The mower's belts run inside a steel stand shaped like a tunnel, and its front end is open. Close it so that no hand or branch reaches the generator belt, which can come within 20 mm of the opening. One per machine, 300 a year.

Heights count from the deck, lengths from the stand's front edge. The stand is 248 mm wide outside and 85 mm high. Its side walls are flat from 8 mm up; below that they bend outward into feet. Each wall has one tapped M5 hole, 46 mm high and 16 mm behind the edge.

The cover comes off whenever the belt is checked, with hand tools and from the sides only. It sees dust, wet grass and engine vibration but carries no load.

Screws can be reached only from the sides, so the cover wraps round the stand's end as a shallow U and uses the two threads already there. Nothing has to be fixed to its front.

It carries no load, so 1.5 mm S235 is enough, and the two folds stiffen it. Inside it is 248 mm wide, to fit over the walls. The sides are 31 mm deep, which lets them overlap the stand by 28 mm with 1.5 mm left in front of its edge.

The cover's sides are 74 mm high with the screw holes at mid-height, so they span from 9 to 83 mm above the deck. That keeps them off the bends at the feet and under the stand's top. A front that ended level with them would leave a slot 9 mm high along the deck, about 54 mm from the belt where ISO 13857 asks for 80 mm, so a finger or a thin branch could still reach the belt. The front therefore reaches 7 mm further down, to 2 mm above the deck; for a slot that low, 2 mm of distance is enough. This extension is 240 mm wide and stops 2.5 mm short of each fold.

The holes are 6.6 mm for M5 screws, and the extra play takes up errors in the folds. It is laser-cut, folded twice and powder-coated.

CAD program (FreeCAD, mm):

```python
"""End cover. z runs to the rear from its outer front face, 3 mm in front of the stand's edge; y runs down from its sides' mid-height, 46 mm above the deck."""

import math

import FreeCAD as App
import Part
from FreeCAD import Vector

SIDES = (-1, 1)  # right, left
X = Vector(1, 0, 0)
Z = Vector(0, 0, 1)
CLEAR = {3: 3.4, 4: 4.5, 5: 5.5, 6: 6.6, 8: 9, 10: 11, 12: 13, 16: 17}  # ISO 273 clearance holes
HALF = 412  # middle to the frame's outer face
STAND_T = 4
STAND_HALF = 120
STAND_Y = (-312, 290)
COVER_T = 1.5
SIDE_COVER = (270, 64)
WINDOW_Y = 70
END_COVER = (74, 28)
END_COVER_DROP = 7  # the front reaches so much further down than the sides, to 2 mm above the deck

COVER_SCREWS = [STAND_Y[0] + END_COVER[1] - 12, *(WINDOW_Y + s * (SIDE_COVER[0] / 2 - 12) for s in SIDES)]  # along the machine, as STAND_Y; the first is this cover's


def channel(width, height, thickness):
    """A U, open to the top, by its outer sizes."""
    x, z = width / 2 - 2 * thickness, 2 * thickness  # the bends' centres
    edges = []
    for way, radius in ((1, 2 * thickness), (-1, thickness)):  # along the outside, back along the inside
        diagonal = radius * math.sqrt(0.5)
        wall, floor = way * (x + radius), z - radius
        next_wall = way * (x + 3 * thickness - radius)
        edges += [
            Part.LineSegment(Vector(-wall, 0, height), Vector(-wall, 0, z)),
            Part.Arc(Vector(-wall, 0, z), Vector(-way * (x + diagonal), 0, z - diagonal), Vector(-way * x, 0, floor)),
            Part.LineSegment(Vector(-way * x, 0, floor), Vector(way * x, 0, floor)),
            Part.Arc(Vector(way * x, 0, floor), Vector(way * (x + diagonal), 0, z - diagonal), Vector(wall, 0, z)),
            Part.LineSegment(Vector(wall, 0, z), Vector(wall, 0, height)),
            Part.LineSegment(Vector(wall, 0, height), Vector(next_wall, 0, height)),
        ]
    return Part.Face(Part.Wire([edge.toShape() for edge in edges]))


def round_bar(start, end, diameter):
    return Part.makeCylinder(diameter / 2, (end - start).Length, start, end - start)


height, flange = END_COVER
section = channel(2 * (STAND_HALF + STAND_T + COVER_T), flange + 2 * COVER_T, COVER_T)
cover = section.translated(Vector(0, -height / 2, 0)).extrude(Vector(0, height, 0))

# the front's extension, between the folds
extension = Part.makeBox(2 * STAND_HALF, END_COVER_DROP, COVER_T, Vector(-STAND_HALF, height / 2, 0))
cover = cover.fuse(extension).removeSplitter()

screw = Z * (COVER_SCREWS[0] - STAND_Y[0] + 2 * COVER_T)
cover = cover.cut(round_bar(screw - X * HALF, screw + X * HALF, CLEAR[6]))

result = cover
Part.show(result)
```
